- Middle gear of a toy boat's spring drive. It also disconnects the paddles while the string is pulled, by rolling down its slots.
- Datum: main gear's axis; X aft, Y up, Z to port.
- Slots run from (6.1, −9.9) to (8.1, −8.3): 2.1 mm wide in the port wall, Z 4.6 to 6.5; 1.6 mm wide in the cover, Z −5.3 to −6.5.
- Main gear: 48 teeth, thinned by 0.08 mm for backlash, 20 mm across, profile shift −0.2, Z 1.0 to 2.8, centres 11.6 mm.
- Axle pinion: 13 teeth, bevelled to a point on their idle flank, 6 mm across, Z 1.8 to 4.45, at (14.8, −10.2). Centres 7 mm in mesh. It must engage at speed.
- All teeth: module 0.4, 20 degrees.
- Below Z −2.1 keep within 1.3 mm of the axis.
- The axle may take 2 N mm.
- Greased, splashed. 100,000 a year.

The centre distances fix the teeth: 58 − 48 = 10 for the pinion and 35 − 13 = 22 for the wheel. Both belong on one acetal moulding with its own journals, because the piece must slide as well as turn. Each journal is 0.2 under its slot: 1.9 to port and 1.4 at the cover.

At 2 N mm on the axle this piece carries 2 x 22 / 13 = 3.4 N mm. That is 1.7 N on the small pinion's teeth, at most 15 MPa at the root over the main gear's 1.8 face.

When the idler rolls up at speed, tooth tips could meet head on. The wheel's teeth are therefore bevelled to a point on the flank that carries no load, so they slide in. At the foot of the slots the wheel stands 0.9 mm clear of the axle's pinion.

The wheel starts at Z 3.25, 0.45 off the main gear it overlaps. The shaft below is about 2 mm thick and keeps within its room.

The model, in build123d:

```python
"""Idler, drawn about its own axis, not the main gear's; the directions and the heights in Z are the brief's."""

from math import acos, cos, degrees, pi, radians, sin, tan
from build123d import *

DRAFT = 0.6
LEAD_IN = 0.3
END_PLAY = 0.15
MODULE, PRESSURE_ANGLE, BACKLASH, ROOT_CLEARANCE = 0.4, 20, 0.08, 0.12
MAIN_TEETH, MAIN_TIP = 48, 20
IDLER_PINION_TEETH, IDLER_WHEEL_TEETH, AXLE_TEETH = 10, 22, 13
IDLER_PINION_TIP, IDLER_WHEEL_TIP, AXLE_TIP = 5, 9.7, 6  # long teeth: contact ratios of 1.2 and 1.1 with the bearings' play all taken up
SHIFT = 0.2  # profile shift of the idler's pinion, taken off the main gear
POINT = 0.35  # the teeth that slide into mesh are bevelled to a point on their idle flank, so that they can't butt
CENTRES_1 = MODULE * (MAIN_TEETH + IDLER_PINION_TEETH) / 2
CENTRES_2 = MODULE * (IDLER_WHEEL_TEETH + AXLE_TEETH) / 2


def polar(radius, angle):
    return Vector(radius * cos(radians(angle)), radius * sin(radians(angle)))


CASE_HALF, PORT_WALL, COVER_T = 6.5, 1.9, 1.2
PORT_IN, COVER_IN = CASE_HALF - PORT_WALL, COVER_T - CASE_HALF
PORT_SHOULDER, COVER_SHOULDER = PORT_IN - END_PLAY, COVER_IN + END_PLAY
FLANGE_Z = -1.8
FLANGE_T = 1
GROOVE_W = 1.8
GEAR_W = 1.8
GROOVE_Z = FLANGE_Z + FLANGE_T + GROOVE_W / 2
GEAR_Z = GROOVE_Z + GROOVE_W / 2
IDLER_STUB_D, IDLER_STUB_L, IDLER_PIVOT_D = 1.9, 2, 1.4
IDLER_SHAFT_D, IDLER_COLLAR_D, IDLER_WHEEL_W = 2, 3.2, 1.1
IDLER_PINION_Z, IDLER_WHEEL_Z = GEAR_Z - 0.4, GEAR_Z + GEAR_W + 3 * END_PLAY
SLOPE = tan(radians(DRAFT))


def gear_outline(teeth, tip_d, reach, shift=0, thinned=0, point=0):
    """The section of an involute spur gear, with one tooth on +X. reach: how near its axis the mate's tips come; point: the depth of the bevel on each tooth's left flank."""
    pitch_r, angle, step = MODULE * teeth / 2, radians(PRESSURE_ANGLE), 360 / teeth
    base_r, root_r, tip_r = pitch_r * cos(angle), reach - ROOT_CLEARANCE, tip_d / 2
    fillet_r = root_r + MODULE / 4  # where the round root meets the flanks
    thickness = MODULE * (pi / 2 + 2 * shift * tan(angle)) - thinned

    def half_angle(r):
        roll = acos(min(base_r / r, 1))
        return degrees(thickness / (2 * pitch_r) + tan(angle) - angle - tan(roll) + roll)

    foot_r, tops = max(base_r, fillet_r), {-1: tip_r, 1: tip_r - point}
    with BuildLine() as tooth:
        for side, top_r in tops.items():
            ThreePointArc([polar(r, side * half_angle(r)) for r in (foot_r, (foot_r + top_r) / 2, top_r)])
            if foot_r > fillet_r:
                Line([polar(r, side * half_angle(r)) for r in (fillet_r, foot_r)])
        Line([polar(top_r, side * half_angle(top_r)) for side, top_r in tops.items()])
        ThreePointArc(polar(fillet_r, half_angle(fillet_r)), polar(root_r, step / 2), polar(fillet_r, step - half_angle(fillet_r)))
    return Face(Wire([edge.rotate(Axis.Z, k * step) for k in range(teeth) for edge in tooth.edges()]))


def idler_pinion():
    return gear_outline(IDLER_PINION_TEETH, IDLER_PINION_TIP, CENTRES_1 - MAIN_TIP / 2, SHIFT)


def idler_wheel():
    return gear_outline(IDLER_WHEEL_TEETH, IDLER_WHEEL_TIP, CENTRES_2 - AXLE_TIP / 2, thinned=BACKLASH / 2, point=POINT)


end, pivot_r, shaft_r, stub_r = CASE_HALF + IDLER_STUB_L, IDLER_PIVOT_D / 2, IDLER_SHAFT_D / 2, IDLER_STUB_D / 2
with BuildPart() as idler:
    with BuildSketch(Plane.XZ):
        Polygon((0, -CASE_HALF), (pivot_r - LEAD_IN / 2, -CASE_HALF), (pivot_r, -CASE_HALF + LEAD_IN), (pivot_r, COVER_SHOULDER),
                (shaft_r, COVER_SHOULDER), (shaft_r + (IDLER_PINION_Z - COVER_SHOULDER) * SLOPE, IDLER_PINION_Z),
                (shaft_r, IDLER_WHEEL_Z), (IDLER_COLLAR_D / 2, IDLER_WHEEL_Z), (IDLER_COLLAR_D / 2, PORT_SHOULDER), (stub_r, PORT_SHOULDER),
                (stub_r, CASE_HALF), (stub_r - IDLER_STUB_L * SLOPE, end - LEAD_IN), (stub_r - LEAD_IN, end), (0, end), align=None)
    revolve(axis=Axis.Z)
    extrude(Pos(0, 0, IDLER_PINION_Z) * idler_pinion(), IDLER_WHEEL_Z - IDLER_PINION_Z, dir=(0, 0, 1))
    extrude(Pos(0, 0, IDLER_WHEEL_Z) * idler_wheel(), IDLER_WHEEL_W, dir=(0, 0, 1))

result = idler.part
```
